- Carries a water turbine's runner between two bearings and drives a generator.
- Datum: midway between the bearings; plus is toward the coupling.
- Bearings 100 × 215 × 47: ball at +365 mm, roller at −365, each with an M100×2 nut and tab washer outside.
- Runner: bore 125, hub from −97 to +63, key 32 × 18 × 125 (11 in the shaft), M125×2 nut and tab washer at −97. It goes on from the minus end.
- Flingers: bore 116, from 236 to 258 on both sides.
- Lip seals: for 115 at ±301, for 95 at +509.
- Coupling: bore 90, from +522 to +660, key 25 × 14 × 110 (9 in the shaft).
- Torque 2550 N·m, peak 4700. The jet acts at 200 mm radius and pushes the runner toward the coupling with an estimated 3 kN.
- 1000 rpm, runaway 1800.
- Must lift by an eye bolt.
- 40 a year.

Everything slides on from the ends, so the diameters rise inward: 100 mm at the bearings, 115 at the inner seals, 116 at the flingers and 125 under the runner. The highest step is a collar 145 mm in diameter and 30 wide on the coupling side of the runner, where it takes the jet's thrust.

The coupling's seat is the weakest place in torsion. Under its keyseat 81 mm remain: 16 × 4700 N·m / (π × 81³) = 45 MPa. Across the shaft the jet pushes with 4700 / 0.2 = 23.5 kN. That bends it with at most 23.5 × 0.73 / 4 = 4.3 kN·m, or 30 MPa on the 114 mm under the runner's key.

The shaft is turned from quenched and tempered 42CrMo4, keyseated, and ground between centres. Bearing seats are 0.03 mm oversize; those of runner, flingers and coupling 0.08, for shrink fits. Slots in the threads hold the tab washers. An M24 centre hole in each end takes an eye bolt or puller.

CAD program (CadQuery, mm):

```python
"""Turbine shaft."""

import cadquery as cq

SEAL_RING_L = 55
HOOD_W = 460
HOOD_SIDE_T = 10
OPENING_Y = HOOD_W / 2 - HOOD_SIDE_T
SEAL_RING_END = OPENING_Y + SEAL_RING_L
PRESS = 0.03
SHRINK = 0.08
FLINGER_BORE, SHAFT_D, JOURNAL_D, SEAL_LAND_D, SHAFT_END_D = 116, 115, 100, 95, 90
FINE_PITCH = 2
CENTRE_HOLE = (24, 50)
MAIN_BEARING = (JOURNAL_D, 215, 47)  # 6320 and NU320, clearance C3
BEARING_AT = 365
BEARING_HALF = MAIN_BEARING[2] / 2
RUNNER_NUT = (125, 160, 21)
LOCK_THREAD_L = 24
COUPLING_AT = 522
COUPLING_L = 138
RUNNER_FACE, RUNNER_BORE, RUNNER_HUB_L = -97, 125, 160
COUPLING_KEY = (25, 14, 9, 110)
RUNNER_KEY = (32, 18, 11, 125)
BEARING_TAB = (14, 5, 4, 42)
RUNNER_TAB = (16, 6, 5.5, 44)
TAB_SLOT_AT = 14


def turned(*points):
    """Revolves a half section of (radius, z) points about Z; a third number rounds that square corner, or chamfers it if it is negative."""
    section = cq.Workplane("XZ").moveTo(*points[0][:2])
    for before, (x, z, *size), after in zip(points, points[1:], points[2:]):
        if not size:
            section = section.lineTo(x, z)
            continue
        corner = cq.Vector(x, z)
        a, b = (corner + (cq.Vector(*p[:2]) - corner).normalized() * abs(size[0]) for p in (before, after))
        section = section.lineTo(a.x, a.y)
        if size[0] > 0:
            section = section.tangentArcPoint((b.x, b.y), relative=False)
        else:
            section = section.lineTo(b.x, b.y)
    return section.lineTo(*points[-1][:2]).close().revolve(360, (0, 0), (0, 1))


def shoulder(thin, thick, z, way, root, pitch=0):
    """Points of a half section from the thin radius to the thick one; way leads from the shoulder to the thin side."""
    if pitch:
        relief = thin - 0.8 * pitch
        return [(thin, z + way * 2.8 * pitch), (relief, z + way * 2 * pitch), (relief, z), (thick, z, -0.5)]
    if thick - thin < 2:
        return [(thin, z), (thick, z - way * 2)]
    return [(thin, z, root), (thick, z, -1)] if thick - thin > 4 else [(thin, z, min(root, 0.8)), (thick, z, -0.5)]


def shouldered(start, *steps, lead=2, root=2):
    """A shaft along Z in steps of (diameter, end), or (diameter, end, pitch) for a thread with its relief; each shoulder has a lead-in and a root radius."""
    points = [(0, start), (steps[0][0] / 2, start, -lead)]
    for (d, z, *pitch), (next_d, _, *next_pitch) in zip(steps, steps[1:]):
        points += shoulder(d / 2, next_d / 2, z, -1, root, *pitch) if d < next_d else shoulder(next_d / 2, d / 2, z, 1, root, *next_pitch)[::-1]
    return turned(*points, (steps[-1][0] / 2, steps[-1][1], -lead), (0, steps[-1][1]))


def keyseat(key, d, z):
    """The seat of a key in a shaft of diameter d, on its +X side, centred at z."""
    return cq.Workplane("YZ", origin=(d / 2 - key[2], 0, z)).slot2D(key[3], key[0], 90).extrude(key[1])


TURBINE_TABS = [(RUNNER_TAB, RUNNER_NUT[0], RUNNER_FACE - TAB_SLOT_AT)] + [(BEARING_TAB, JOURNAL_D, end * (BEARING_AT + BEARING_HALF + TAB_SLOT_AT)) for end in (-1, 1)]

inner, outer = BEARING_AT - BEARING_HALF, BEARING_AT + BEARING_HALF
start, hub_end, end = -outer - LOCK_THREAD_L, RUNNER_FACE + RUNNER_HUB_L, COUPLING_AT + COUPLING_L
shaft = shouldered(
    start, (JOURNAL_D, 3 - outer, FINE_PITCH), (JOURNAL_D + PRESS, -inner), (SHAFT_D, -SEAL_RING_END - 5), (FLINGER_BORE + SHRINK, RUNNER_FACE - LOCK_THREAD_L),
    (RUNNER_NUT[0], RUNNER_FACE + 3, FINE_PITCH), (RUNNER_BORE + SHRINK, hub_end), (145, hub_end + 30), (FLINGER_BORE + SHRINK, SEAL_RING_END + 5),
    (SHAFT_D, inner), (JOURNAL_D + PRESS, outer - 3), (JOURNAL_D, outer + LOCK_THREAD_L, FINE_PITCH), (SEAL_LAND_D, COUPLING_AT), (SHAFT_END_D + SHRINK, end),
)
shaft = shaft.faces("<Z").workplane().hole(*CENTRE_HOLE).faces(">Z").workplane().hole(*CENTRE_HOLE)
shaft = shaft.cut(keyseat(RUNNER_KEY, RUNNER_BORE, RUNNER_FACE + RUNNER_HUB_L / 2))
shaft = shaft.cut(keyseat(COUPLING_KEY, SHAFT_END_D, COUPLING_AT + COUPLING_L / 2))
for slot in TURBINE_TABS:
    shaft = shaft.cut(keyseat(*slot))

result = shaft
```
